The outer end of a mower's track drive shaft runs in a self-aligning 2204-2RS bearing, 20 × 47 × 18 mm, with its own seals. This part holds that bearing to a steel plate outside it.

Distances run inward from the plate's inner face.

- The bearing occupies 2 to 20 mm. It goes in from the inner side and must not move outward.
- The plate has four 9 mm holes at the corners of a 48 mm square, centred on the shaft. M8 bolts come through from outside.
- The sprocket's hub ends at 22 mm.
- Guide horns on the track pass at 59 mm radius.
- Radial load reaches 870 N at peak track pull.
- Mud and salt surround it. 600 a year.

A ring with a seat and one lip is all the bearing needs, so it is turned from a sawn slug of 6061-T6. The load is light for the metal: 870 N over 47 × 18 mm is about 1 MPa on the seat.

The seat is 46.99 mm, a light press fit, with a short lead-in at the open inner end. A lip 2 mm thick and 3 mm high stops the bearing from moving outward. At 21 mm long, the housing covers the bearing by 1 mm and leaves 1 mm to the sprocket's hub.

The outside diameter of 84 mm follows from the bolts. It leaves 4 mm of metal outside each M8 thread and 6 mm between thread and bearing, and stays 17 mm clear of the horns. The threads run right through, so the tap needs no blind depth. The aluminium is left bare, so how it stands up to salt is to be tested.

CAD program (CadQuery, mm):

```python
"""Bearing housing. z = 0 is its open inner end; the lip's outer face, z = 21, lies on the plate."""

import cadquery as cq

B2204 = (20, 47, 18, 26.3)
HOUSING_D = 84
HOUSING_L = 21
HOUSING_BOLTS = 48

seat = B2204[1] - 0.01

bore = cq.Workplane("XY").circle(seat / 2).extrude(B2204[2] + 1)
bolts = (
    cq.Workplane("XY")
    .rarray(HOUSING_BOLTS, HOUSING_BOLTS, 2, 2)
    .circle(8 / 2)
    .extrude(HOUSING_L)
)

housing = (
    cq.Workplane("XY")
    .circle(HOUSING_D / 2)
    .circle((seat - 6) / 2)
    .extrude(HOUSING_L)
    .cut(bore)
    .faces("<Z")
    .edges(cq.selectors.RadiusNthSelector(-1))
    .chamfer(1)
    .faces("<Z")
    .edges(cq.selectors.RadiusNthSelector(0))
    .chamfer(0.8)
    .cut(bolts)
)

result = housing
```
